This piece ties a prosthetic finger to a plate on the back of the hand, and holds its knuckle. We need 100 a year.

Datum: knuckle pin axis, x toward the fingertip, z away from the hand, mm.

- Fixed pins: 4 mm at (0, 0), 3 mm at (2.9, 8.6). Shoulders 5.7 and 4.1 off centre; 1.6 stems beyond, headed to 2.3.
- Shell: tongue 8.6 wide, widening from radius 5 to 10.6 at radius 8.5 and beyond, hub radius 3.9 below and 4.8 above, bends 70°. Its spur, radius 8.2, narrows from radius 6.5 to 4.4 wide at its end, and must stop at 102° from x. Straight, its rear face stops here from (7.4, 9.1) upward, leaning 15° back; below, it is an arc 11.7 out.
- Bar eye on the 3 mm pin: 4 thick, radius 2.4.
- Plate: plane through (0, −4.8), rising 14.2° forward. Along it: a T-head from −14.6 to −7.7, 6.6 wide, 5.9 high as far back as −8.9 and sloping from there to 2.4 at its round back, stem 2.4, undercuts 3.5 long, 2.6 high; a groove from −23.5 to −15.5, 3.8 wide, 1.5 deep; a leaf ending at −5.7, 3.4 wide, springing up 0.8.

Loads: 1.5 N·m on the stop; 85 N from the bar, 130 in a knock. Sweat and rain.

The T-head decides the material. With 1.5 N·m on the stop, the base tips about its toe, and the undercuts hold it 11.3 mm behind: about 130 N, pulling straight up. A filament print would part between layers there, so I sinter it in PA12, sole down.

The underside has a pocket that drops over the head. The base then slides 3.8 mm toward the wrist, which brings two lips, 2.4 high, under the head and a crossbar against the stem. A notch in the crossbar takes the leaf. A tenon under the tail, 3.4 wide, runs in the groove, so that stem and tenon share a side push.

Above, a fork 9.2 wide, opening to 11.2 where the tongue widens, leaves the tongue 0.3 a side, and a 4.6 slot does the same for the bar. The spur lands on a solid nose above the knuckle pin, at about 205 N. The pin holes narrow to a 1.7 throat and open again to 2.4, so each headed pin is held both ways. The back ramps down to the tail.

The model, in CadQuery:

```python
"""Base. The origin is on the knuckle pin's axis, but the solid is turned 18.4 degrees about it, fingertip end down, so that the flat on its top lies level."""

import math
import cadquery as cq

MOUTH, THROAT, THROAT_LAND = 2.4, 1.7, 0.3
DRILL_POINT = 118  # shoulder and mouth are the cones that the drills leave
BAR_EYE = 2.4
HUB = 3.9
GAP = 0.3  # beside a moving member
SEAM = 0.1  # between faces that stop each other
LEAD_IN = 0.3
PIN_KINDS = {"Short pin": (3, 8.3), "Knuckle pin": (4, 11.8)}  # diameter and length of the shank
LITTLE = 0.91  # the little finger is the same design at this size
PIN_A = (2.9, 8.6)  # base and bar
PIN_B = (0, 0)  # base and shell
PINS = {"A": (PIN_A, "Short pin", 4.1), "B": (PIN_B, "Knuckle pin", 5.7)}
ARCH = [(-26, 3.4, 5.5, 1.8), (-16, 5.7, 9.6, 1.8), (-6, 7.3, 13, 1.75), (4, 8.2, 15.5, 1.85), (14, 8.8, 17.1, 2.1), (24, 10, 17.4, 1.95),
        (34, 11.1, 16.6, 1.8), (44, 11.3, 14.5, 1.75), (54, 11, 11.1, 1.75), (64, 10.6, 6.7, 1.75), (74, 10.3, 1.4, 1.75)]
ARCH_DEPTH = 21
FLAT_AT, FLAT_SLOPE = (6, 13.6), 18.4  # the flat on base and shell, on which the shell is printed
SEAM_RADIUS, SEAM_KINK = 11.4, 49  # below its kink the seam is an arc round pin B
BELLY = [(15.3, 8.7), (26.2, 8.9), (36.1, -0.3), (56.1, 0.2), (68, -5.2)]
EDGE_BEVEL = 0.45
SOLE_Z, SOLE_SLOPE = -4.8, 14.2  # its underside
TOE = (2, -4.3)
TAIL_PLAN, TAIL_CORNER = [(-24.3, 3.5), (16, 22)], 2.5  # x, half width
RAMP = [(-26, -11.5, 0.05), (-2, 12.8, 0.13)]  # its crowned back: x, z, droop of the crown per y squared
RAMP_EDGE = 1.5
TONGUE_WIDTH = 8.6  # of the shell, in the base's fork
TONGUE_TOP, TONGUE_BLEND = [(3, 5.5), (7.2, 7.4), (7.2, 9.9)], 3.7  # it passes under pin A and blends into the seam with this radius
TONGUE_FLARE = [(5, TONGUE_WIDTH / 2), (8.5, 5.3), (13, 5.3)]  # radius, half width: it widens inside the base's cheeks, where the bar's way parts it
TONGUE_ROOT = [(15.5, 7.6), (12, 2.4)]  # deep enough for the stops' loads
SPUR = [(6.5, TONGUE_WIDTH / 2), (8.2, 2.2)]  # radius, half width
STOP_AT = 102
NECK_RADIUS, NECK_FROM = 4.8, 92  # of the tongue: the wall over pin B, which the load on the stop stretches
STOP_NOSE = [(-0.6, 5.5), (0.6, 5.3)]  # of the base's stop, clear of the radius at the spur's root and of the tongue's wall over pin B
MOUNT_PLAY = 0.2 / LITTLE  # at every face: 0.2 in the little finger
KEY_SIDE = [(-14.6, 2.4), (-8.9, 5.9), (-7.7, 5.9)]  # from its round back to its front
KEY_WIDTH, KEY_STEM, KEY_FILLET, KEY_EDGE = 6.6, 2.4, 0.8, 0.4
LIP_LENGTH, LIP_HEIGHT = 3.5, 2.4
SLIDE = LIP_LENGTH + GAP
CROSSBAR_END = -5.2
TENON, TENON_WIDTH, TENON_DEPTH = (-23.3, -19.5), 3.4, 1.3  # from, to
LATCH_NOTCH = -6
LATCH_RISE = 0.8
LATCH_WIDTH = 3.4
BAR_THICK = 4
BAR_SLOT = BAR_THICK + 2 * GAP  # in base and tip


def polar(radius, angle, centre=(0, 0)):
    return centre[0] + radius * math.cos(math.radians(angle)), centre[1] + radius * math.sin(math.radians(angle))


def on_line(a, b, x):
    return x, a[1] + (b[1] - a[1]) * (x - a[0]) / (b[0] - a[0])


def nearest(point):
    return cq.selectors.NearestToPointSelector((point[0], 0, point[1]))


def turn(body, angle):
    """Turned about the y axis."""
    return body.rotate((0, 0, 0), (0, 1, 0), angle)


def on_sole(body):
    return turn(body, -SOLE_SLOPE).translate((0, 0, SOLE_Z))


def prism(points, width):
    """A side profile, drawn across the finger."""
    return cq.Workplane("XZ").polyline(points).close().extrude(width / 2, both=True)


def block(start, end, bottom, top, width):
    return prism([(start, bottom), (end, bottom), (end, top), (start, top)], width)


def disc(centre, radius, width):
    return cq.Workplane("XZ").moveTo(*centre).circle(radius).extrude(width / 2, both=True)


def both_sides(side):
    """Half a plan, and its other half across the finger."""
    return [*side, *[(x, -y) for x, y in side[::-1]]]


def wheel(rim, start=0, end=360):
    """A round across the finger, or a sector of one. Its rim is given as radius and half width."""
    profile = cq.Workplane("XY").polyline(both_sides([(0, rim[0][1]), *rim])).close()
    return turn(profile.revolve(end - start, (0, 0), (0, -1)), -start)


def oval_point(angle, half, high, fullness):
    c, s = (round(f(math.radians(angle)), 9) for f in (math.cos, math.sin))
    return half * math.copysign(abs(c) ** (2 / fullness), c), high * math.copysign(abs(s) ** (2 / fullness), s)


def arch():
    """The skin of base and shell."""
    sections = []
    for x, half, crown, fullness in ARCH:
        points = [oval_point(angle, half, ARCH_DEPTH, fullness) for angle in range(0, 181, 10)]
        points = [(y, z + crown - ARCH_DEPTH) for y, z in points]
        sections.append(cq.Workplane("YZ", origin=(x, 0, 0)).spline(points, parameters=list(range(len(points)))).close().val())
    above = turn(cq.Workplane("XY").box(200, 60, 40, centered=(True, True, False)), -FLAT_SLOPE)
    return cq.Workplane(obj=cq.Solid.makeLoft(sections)).cut(above.translate((FLAT_AT[0], 0, FLAT_AT[1])))


def behind_seam(play):
    """All that lies on the base's side of the seam."""
    radius = SEAM_RADIUS + play
    kink = polar(radius, SEAM_KINK)
    top = polar(12, 90 + FLAT_SLOPE - 3, kink)
    return (
        cq.Workplane("XZ")
        .moveTo(*kink)
        .threePointArc(polar(radius, SEAM_KINK / 2), (radius, 0))
        .polyline([(radius, -20), (-30, -20), (-30, top[1]), top], includeCurrent=True)
        .close()
        .extrude(15, both=True)
    )


def tongue_sides(play=0):
    """The tongue's sides, from under pin A to the seam; or their room in the base's cheeks."""
    top = [polar(play, 130, point) for point in (polar(NECK_RADIUS, NECK_FROM), *TONGUE_TOP)]
    belly = [(x, z - play) for x, z in (BELLY[0], on_line(TOE, BELLY[0], TONGUE_FLARE[0][0] - GAP))]
    return (
        prism([*top, (BELLY[0][0], top[-1][1]), *belly, polar(HUB, 45)], 2 * TONGUE_WIDTH)
        .edges(nearest(top[2]))
        .fillet(TONGUE_BLEND)
        .intersect(wheel([(radius, half + play) for radius, half in TONGUE_FLARE]))
    )


def spur_room():
    """What the spur sweeps in the base, from the stop down to the crossbar."""
    sweep = wheel([(SPUR[0][0] + GAP / 2, TONGUE_WIDTH / 2 + GAP), (SPUR[1][0] + GAP, SPUR[1][1] + GAP)], STOP_AT, 270)
    return sweep.intersect(block(-20, 20, -HUB - GAP, 20, 30))


def lips(play):
    """The base's lips."""
    nose = KEY_SIDE[-1][0]
    post, top, end = nose - LIP_LENGTH + play, LIP_HEIGHT + MOUNT_PLAY - play, nose + 2 * SLIDE
    return (
        cq.Workplane("XZ", origin=(0, -KEY_STEM / 2 - play, 0))
        .polyline([(end, 0), (post, 0), (post, top), (end, top)])
        .close()
        .extrude(KEY_WIDTH)
        .edges("|Y")
        .edges("<X")
        .fillet(KEY_FILLET + SEAM - play)
        .faces(">Y")
        .edges("not >X")
        .fillet(KEY_FILLET - play)
        .mirror("XZ", union=True)
    )


def key(play, slide):
    """What the plate's T-head needs in the base, from where it drops on to its place. The lips and the crossbar between them stay."""
    *back, (nose, top) = KEY_SIDE
    side = [*[(x - slide - play, z + play) for x, z in back], (nose + slide, top + play)]
    heel, front = side[0][0], side[-1][0]
    body = (
        prism([(heel - 1, -1), on_line(*side[:2], heel - 1), *side[1:], (front, -1)], 2 * KEY_WIDTH)
        .edges(nearest(side[1]))
        .fillet(KEY_FILLET)
        .intersect(cq.Workplane("XY").slot2D(-2 * heel, KEY_WIDTH + 2 * play).extrude(2 * top, both=True))
        .cut(lips(play))
    )
    flanks = body.faces("|Y").filter(lambda face: abs(face.Center().y) > KEY_STEM).add(body.faces("<X"))
    rim = flanks.edges("not |Z").filter(lambda edge: edge.Center().z > -KEY_EDGE)
    body = body.newObject(rim.vals()).fillet(KEY_EDGE + play)
    return body.cut(block(nose, front, 0, LIP_HEIGHT, KEY_WIDTH))


def tenon():
    """Under the base's tail."""
    return (
        cq.Workplane("XY", origin=((TENON[0] + TENON[1]) / 2, 0, SEAM))
        .rect(TENON[1] - TENON[0], TENON_WIDTH)
        .extrude(-SEAM - TENON_DEPTH)
        .edges("|Z")
        .fillet(KEY_FILLET)
        .faces("<Z")
        .edges()
        .chamfer(LEAD_IN)
    )


def cone(large, small):
    """The depth of a drill's point between two diameters."""
    return (large - small) / 2 / math.tan(math.radians(DRILL_POINT / 2))


def mouth_depth(diameter):
    """From a pin's shoulder out to where the mouth has its full size."""
    return cone(diameter, THROAT) + THROAT_LAND + cone(MOUTH, THROAT)


def pin_hole(diameter):
    """Through both cheeks: bore, shoulder, throat and mouth."""
    throat = -cone(diameter, THROAT)
    return (
        cq.Workplane("XY")
        .polyline([(0, 25), (0, -10), (MOUTH / 2, -10), (MOUTH / 2, -mouth_depth(diameter)), (THROAT / 2, throat - THROAT_LAND), (THROAT / 2, throat),
                   (diameter / 2, 0), (diameter / 2, 25)])
        .close()
        .revolve(360, (0, 0), (0, 1))
    )


def base_blank(slot):
    fork = TONGUE_WIDTH + 2 * GAP
    tail = on_line((0, SOLE_Z), polar(1, SOLE_SLOPE, (0, SOLE_Z)), TAIL_PLAN[0][0] - 1)
    body = (
        arch()
        .intersect(behind_seam(-SEAM / 2))
        .intersect(prism([tail, on_line((0, SOLE_Z), tail, TOE[0]), BELLY[0], (BELLY[0][0], 20), (tail[0], 20)], 30))
        .faces(nearest(on_line(TOE, BELLY[0], 6)))
        .edges()
        .filter(lambda edge: abs(edge.Center().y) > 4)
        .chamfer(EDGE_BEVEL)
    )

    # the crowned ramp down to the tail
    sections = [
        cq.Workplane("YZ", origin=(x, 0, 0))
        .bezier([(-10, z - 100 * droop), (0, z + 100 * droop), (10, z - 100 * droop)])
        .lineTo(10, 30)
        .lineTo(-10, 30)
        .close()
        .val()
        for x, z, droop in RAMP
    ]
    middle = ((RAMP[0][0] + RAMP[1][0]) / 2, (RAMP[0][1] + RAMP[1][1]) / 2)
    body = (
        body.cut(cq.Workplane(obj=cq.Solid.makeLoft(sections)))
        .faces(nearest(middle))
        .edges()
        .filter(lambda edge: edge.Length() > 15)
        .fillet(RAMP_EDGE)
    )
    plan = cq.Workplane("XY").polyline(both_sides(TAIL_PLAN)).close().extrude(20, both=True)
    body = body.intersect(plan.edges("|Z").edges("<X").fillet(TAIL_CORNER))

    # fork for the shell's tongue and its spur, and slot for the bar's eye
    roof = polar(BAR_EYE + GAP, 90 + FLAT_SLOPE, PIN_A)
    body = (
        body.cut(disc(PIN_B, HUB + GAP, fork))
        .cut(spur_room())
        .cut(prism([(0, -8), PIN_B, polar(SPUR[0][0] - SEAM, STOP_AT), *STOP_NOSE,
                    polar(GAP, 130, TONGUE_TOP[0]), TONGUE_ROOT[-1], (TONGUE_ROOT[-1][0], -8)], fork))
        .cut(tongue_sides(GAP))
        .cut(disc(PIN_A, BAR_EYE + GAP, slot))
        .cut(prism([roof, polar(10, FLAT_SLOPE, roof), (12, 2), (PIN_A[0] - 2, 2), (PIN_A[0] - 2, PIN_A[1])], slot))
    )

    # pocket for the plate's T-head, the fork's mouth ahead of the crossbar, the latch's notch, and the tenon
    return (
        body.cut(on_sole(key(MOUNT_PLAY, SLIDE)))
        .cut(on_sole(block(CROSSBAR_END, 1, -1, HUB, fork)))
        .cut(on_sole(block(LATCH_NOTCH, 1, -1, LATCH_RISE + GAP, LATCH_WIDTH + 2 * GAP)))
        .union(on_sole(tenon()))
    )


part = base_blank(BAR_SLOT)
for (x, z), kind, seat in PINS.values():
    part = part.cut(pin_hole(PIN_KINDS[kind][0]).translate((x, -seat, z)))

result = turn(part, FLAT_SLOPE)
```
